A fat-catching tray slides into the oven's tunnel from the left. We need something at the right end for it to stop against.

Take the top of the tunnel floor as height 0 and the belt's middle as the centre.
- The tray is 534 mm wide with walls 14 mm high. Fully home, its end is in line with the outer face of the apron, a 0.61 mm sheet that hangs down from the floor's end.
- The tunnel walls stand 538 mm apart. Over the apron, the conveyor frame starts 37 mm above the floor.
- The motor's cover is fixed to the apron by one 3.5 mm tapping screw, 79 mm to the rear of centre and 8 mm below the floor. The apron alone is thin for its thread.

Staff push the tray home by hand, say 50 N. The place is hot and greasy, and gets wiped. 600 a year.

The apron's outer face is exactly where the tray should end, so a flat strip fixed to that face and standing up past the floor does the job with no bend. I cut it by laser from 0.61 mm grade 430 stainless and spot-weld it on.

It is 534 mm long, 2 mm short of each wall. Of its 37 mm height, 15 mm laps the apron for the welds. The other 22 mm stands above the floor, 8 mm over the tray's walls, so a tray pushed in slightly raised still meets it. It ends 15 mm below the frame.

The push bends the strip away from the apron, so the welds hold it, not the floor's edge. If 50 N acts at the top of the tray's wall, the lever is at most 14 + 15 = 29 mm, down to the foot of the lap. Bending is then 50 × 29 / (534 × 0.61² / 6) = 44 MPa, far below yield.

The lap also doubles the sheet under the cover's screw. A 2.8 mm pilot hole there gives the thread 1.2 mm of steel instead of 0.6. The corners are rounded to 2 mm for the hands that wipe there. That alone would leave the long top edge as sharp as the laser cuts it, so all edges are deburred and lightly rounded in a brushing machine, on both faces, before the strip is welded on.

The model, in FreeCAD:

```python
"""Tray stop, drawn flat as seen from outside the oven's right end.

x runs to the rear from the belt's middle. y is the height above the counter, with the tunnel floor at 112.
z = 0 is the apron's outer face.
All edges are deburred and lightly rounded by brushing before welding, which isn't drawn.
"""

import FreeCAD as App
import Part
from FreeCAD import Vector

SKIN = 0.61
PILOT = 2.8
TAB = 15
FLOOR_Z = 112
FRAME_W = 520
BOSS_L = 7.4
BOSS_GAP = 1.6
STOP_H = 22
HOOD_Y = 95
HOOD_TAB = 24
WALL_Y = FRAME_W / 2 + BOSS_L + BOSS_GAP
APRON_SCREW = (HOOD_Y + 8 - HOOD_TAB, FLOOR_Z - 8)  # where the tray stop doubles the apron


stop = Part.makeBox(2 * WALL_Y - 4, STOP_H + TAB, SKIN, Vector(2 - WALL_Y, FLOOR_Z - TAB, 0))
corners = [e for e in stop.Edges if e.BoundBox.ZLength > SKIN / 2]
stop = stop.makeFillet(2, corners)
stop = stop.cut(Part.makeCylinder(PILOT / 2, SKIN, Vector(*APRON_SCREW, 0)))

result = stop
Part.show(result)
```
